- Closes the opening through which a technician reaches a battery's main fuse. It keeps fingers out and must come off with hand tools.
- The battery stands outdoors with this side to a house wall: IP66, -15 to 50 °C.
- Measured in mm from the middle of the opening, which is 60 x 168: the die-cast aluminium housing has a recess round it of 85.6 x 200.6, corners 3.3, 4.24 deep.
- Six M3 threads lie in the recess floor at x ±36.5 and z 0 and ±91.5. Spacers 1.2 high stand on them. Between these a foam ring is squeezed by 0.6.
- Nothing may stand proud of the recess's rim.
- Inside pressure can reach 0.2 bar, when a relief vent bursts. It acts on 61 x 169, the foam's window.
- Volume: 30,000 a year.

A flat lid needs no casting tool, so this is a blank of 5052 sheet, drilled, countersunk and powder coated. The alloy stands up to weather and makes no strong galvanic pair with the aluminium housing.

- **Size:** 85 x 200 leaves 0.3 all round in the recess. The 3.04 sheet on 1.2 spacers fills its depth of 4.24, so the cover ends flush.
- **Countersunk holes:** flat-head M3 screws finish level with the face. The sinks are 6.7 wide and leave 1.4 of straight bore below them.
- **Stiffness:** 0.2 bar pushes with 0.02 x 61 x 169 = 206 N, or 34 N a screw. Taken as a simple strip over the 91.5 between screws, the sheet bows 0.11. The foam is squeezed by 0.6 and follows that.

CAD program (build123d, mm):

```python
"""Service cover, drawn lying flat: the brief's z runs along y here. The origin is the middle of the inner face, and the countersunk outer face is up."""

from build123d import *

SIDES = (-1, 1)
CLEARANCE = {3: 3.4, 4: 4.5, 5: 5.5, 6: 6.6, 8: 9}
SUNK_HEAD_D = 6.72
COVER_W = 85
COVER_H = 200
COVER_T = 3.04
COVER_R = 3
COVER_HOLES = [(side * 36.5, z) for side in SIDES for z in (-91.5, 0, 91.5)]

with BuildPart() as cover:
    with BuildSketch():
        RectangleRounded(COVER_W, COVER_H, COVER_R)
    extrude(amount=COVER_T)
    with Locations(*[(u, v, COVER_T) for u, v in COVER_HOLES]):
        CounterSinkHole(CLEARANCE[3] / 2, SUNK_HEAD_D / 2, counter_sink_angle=90)

result = cover.part
```
